- Closes five grille openings from behind, so that they look like dark recesses and keep brush and spray out. No cooling air is needed there.
- The openings are in the front of a polypropylene cowl, whose inside is a cylinder of 1,346 mm radius, hollow toward the panel. The cylinder's axis leans back 10 degrees from upright.
- Openings: 66 mm wide, spaced 95 mm, tops in line. The middle three are about 114 mm high, the outer two 82 mm.
- Just above their tops the cowl starts to round back, so the cylindrical face ends there.
- Sun, rain, twigs; no load to speak of.
- 2,000 a year.

With no load, this is a question of fit and of joining. Black polypropylene, the cowl's own material, can be welded to it with hot air and rod, with no screws showing. A 3 mm sheet is cut to a rectangle and rolled.

Its outer face has the cowl's 1,346 mm radius, so it lies flat against the inside. The openings span 446 mm. A 20 degree arc gives a panel 467 mm across, which laps the outermost ones by at least 10 mm.

The height is 122 mm. That laps the tall openings by about 7 mm at the bottom. At the top it laps the middle opening by only about 1 mm, because the cowl rounds back there and a taller sheet would stand off. As the cylinder leans, the panel's top edge drops toward its ends and leaves a slit of about 1 mm over the outermost openings, which the welding rod has to fill.

One plain panel behind all five openings saves fitting five small ones.

CAD program (OpenSCAD, mm):

```openscad
// Grille panel.

$fn = 720;

SHEET_T = 3;
COWL_T = 4;
NOSE_R = 1350;
// degrees round the cylinder's axis, and mm along it; the solid itself starts at z = 0
GRILLE_ARC = [-10, 10];
GRILLE_BACK = [-35, 87];

function span(pair) = pair[1] - pair[0];

GRILLE_R = NOSE_R - COWL_T - SHEET_T / 2;
r_in = GRILLE_R - SHEET_T / 2;
start = GRILLE_ARC[0];
width = span(GRILLE_BACK);

rotate([0, 0, start])
    rotate_extrude(angle = span(GRILLE_ARC))
        translate([r_in, 0])
            square([SHEET_T, width]);
```
